- Fixed counter-face of a servo motor's holding brake: springs press a friction disc against it with 606 N.
- Datum: its friction face.
- Disc: track from 71 to 83 mm diameter; half of the brake's 20 N m goes into this plate.
- Three spacers, 8.5 mm across, stand on the same face on a 93 mm circle, 120° apart. An M5 screw passes through plate and spacer; its 5 mm high head lies on the far side.
- The wound stator begins 10 mm beyond the friction face, on the heads' side, and must not be touched. At the top its lead socket, 18.4 wide and from 39 to 51 above the axis, comes within 4.6 mm of that face.
- A splined hub, 42 mm across, turns in the middle.
- Housing round it: 112 mm bore.
- Dry, inside the closed motor. 20,000 a year.

Screw heads and plate share 10 mm with the stator. At 3.9 mm thick, the plate leaves 1.1 mm of air beyond the 5 mm heads and 0.7 mm to the stator's lead socket, so this is about as stiff as it can be made.

Mild steel S235 is a sound partner for the friction compound and blanks easily. The 44 mm bore clears the hub by 1 mm all round. The outside is 103 mm, which covers the spacers and leaves 4.5 mm to the housing.

The three 5.5 mm holes end 2.25 mm from the rim. That is less than the plate's thickness, and punching would bulge the edge, so they are drilled in a jig after blanking.

Blanking leaves the plate slightly dished. The friction face is therefore ground: it is one end of the stack that sets the brake's air gap. Phosphate protects the steel.

CAD program (CadQuery, mm):

```python
"""Brake side plate. The screw heads bear on z = 0; the friction face, the brief's datum, is at z = 3.9."""

from math import cos, radians, sin
import cadquery as cq

CLEARANCE = {2.5: 2.9, 3: 3.4, 4: 4.5, 5: 5.5, 6: 6.6, 8: 9}
BRAKE_D = 103
BRAKE_BORE = 44
BRAKE_CIRCLE_R = 46.5
BRAKE_SCREW_ANGLE = 38
SIDE_PLATE_T = 3.9


def polar(r, angle):
    return r * cos(radians(angle)), r * sin(radians(angle))


def circle_of(r, count, start=0):
    return [polar(r, start + 360 * k / count) for k in range(count)]


BRAKE_SCREWS = circle_of(BRAKE_CIRCLE_R, 3, BRAKE_SCREW_ANGLE)

result = (
    cq.Workplane("XY")
    .circle(BRAKE_D / 2)
    .circle(BRAKE_BORE / 2)
    .pushPoints(BRAKE_SCREWS)
    .circle(CLEARANCE[5] / 2)
    .extrude(SIDE_PLATE_T)
)
```
